The job is to grip one load pin of a plug-in relay and pass 6 A to a brass conductor.

Distances are behind the relay's underside and up from the tray's floor. The pin is 3.5 mm long, 1.0 mm along its row and 0.5 thick, centred 1.0 up. The conductor comes from the rear on the pin's centreline. It is 1.8 mm wide, its underside is 0.3 up, and it ends 6.5 behind. The joint between them must hold while relays are plugged in and pulled out.

The cell is 3.8 mm wide along the row, runs from 10.1 to 0.8 behind and is 4.6 deep. The pin must be gripped over its full thickness, and it may arrive a few tenths off centre. Ambient goes up to 55 °C. Quantity: 1,500,000 a year.

A spring that also conducts points to tinned phosphor bronze. At 0.3 mm it fits under the conductor. It is stamped and folded into a short channel, whose flat back gives a solder lap of 1.6 x 2.2 mm and whose sides run on as two leaves.

The channel is only 2.2 mm long, which leaves long leaves for a 1.0 mm pin. They stand 0.16 mm apart, so each moves 0.42 mm. The mouth flares to about 1.8 mm to catch a pin that is off centre.

Straight leaves would begin 0.9 mm above the floor, while the pin spans 0.75 to 1.25. So they drop by 0.7 mm once past the conductor's end, and span 0.2 to 2.9. At their narrowest, the two leaves of 2.0 x 0.3 mm carry 6 / 1.2 = 5 A/mm².

The part in CadQuery (millimetres):

```python
"""Contact spring. X runs toward the relay from 10.0 mm behind its underside, Y along the row from the pin's centre, Z up from the tray's floor."""

import cadquery as cq

WIDTH = 6.2
SKIN = 0.8
MID = WIDTH / 2
RELAY_WIDE, PIN_SIDE = 5, 1.2  # the row lies off the relay's middle, toward the tray's floor; PIN_Z counts from the tray's outer face, SKIN below the floor
PIN_Z = MID - RELAY_WIDE / 2 + PIN_SIDE
LEAF_T = 0.3
LEAF_R = 0.6
LEAF_WIDE = 2
LOAD_WIDE = 3.4
LEAF_ROOT, LEAF_THROAT, LEAF_TIP = 4, (8.1, 0.12), (9, 0.8)
LEAF_Z = LEAF_T + LEAF_R
LOAD_CHANNEL, LOAD_TIP, LEAF_SLANT, PAST_ROW = 2.2, (LEAF_TIP[0], 1), (4.4, 7.4), 0.8
LOAD_DROP = SKIN + LEAF_Z - (PIN_Z - PAST_ROW)


def figure(points):
    """A closed outline with its corners rounded."""
    corners = [(x, y) for x, y, r in points]
    s = cq.Sketch().polygon(corners + corners[:1])
    for x, y, r in points:
        if r > 0:
            s = s.reset().vertices(cq.selectors.NearestToPointSelector((x, y, 0))).fillet(r)
    return s.reset()


def band(path, wide, radius):
    """A band along a middle line that bends with this radius."""
    ways = [(cq.Vector(*b) - cq.Vector(*a)).normalized() for a, b in zip(path, path[1:])]
    sides = {1: [], -1: []}
    for p, a, b in zip(path, ways[:1] + ways, ways + ways[-1:]):
        mitre = cq.Vector(0, 0, 1).cross(a + b) * (1 / (1 + a.dot(b)))
        turn = a.cross(b).z
        for side, edge in sides.items():
            q = cq.Vector(*p) + mitre * (side * wide / 2)
            r = radius + (-wide if side * turn > 0 else wide) / 2 if abs(turn) > 1e-6 else 0
            edge.append((q.x, q.y, r))
    return figure(sides[1] + sides[-1][::-1])


def channel_path(wide):
    half = (wide - LEAF_T) / 2
    return [(-half, LEAF_Z + LEAF_WIDE), (-half, LEAF_T / 2), (half, LEAF_T / 2), (half, LEAF_Z + LEAF_WIDE)]


def leaf_path(wide, tip):
    half = (wide - LEAF_T) / 2
    return [(0, half), (LEAF_ROOT, half), LEAF_THROAT, tip]


wide = LOAD_WIDE
channel = LOAD_CHANNEL
tip = LOAD_TIP
drop = LOAD_DROP

# The leaves stand under 0.2 apart, so a pin spreads them
end, top = tip[0] + LEAF_T, LEAF_Z + LEAF_WIDE
outline = (
    cq.Workplane("XZ")
    .polyline([
        (0, top),
        (end, top),
        (end, LEAF_Z - drop),
        (LEAF_SLANT[1], LEAF_Z - drop),
        (LEAF_SLANT[0], LEAF_Z),
        (0, LEAF_Z),
    ])
    .close()
    .extrude(wide, both=True)
)
leaf = (
    cq.Workplane("XY")
    .placeSketch(band(leaf_path(wide, tip), LEAF_T, LEAF_R + LEAF_T / 2))
    .extrude(top)
    .intersect(outline)
)

result = (
    cq.Workplane("YZ")
    .placeSketch(band(channel_path(wide), LEAF_T, LEAF_R + LEAF_T / 2))
    .extrude(channel)
    .union(leaf)
    .union(leaf.mirror("XZ"))
)
```
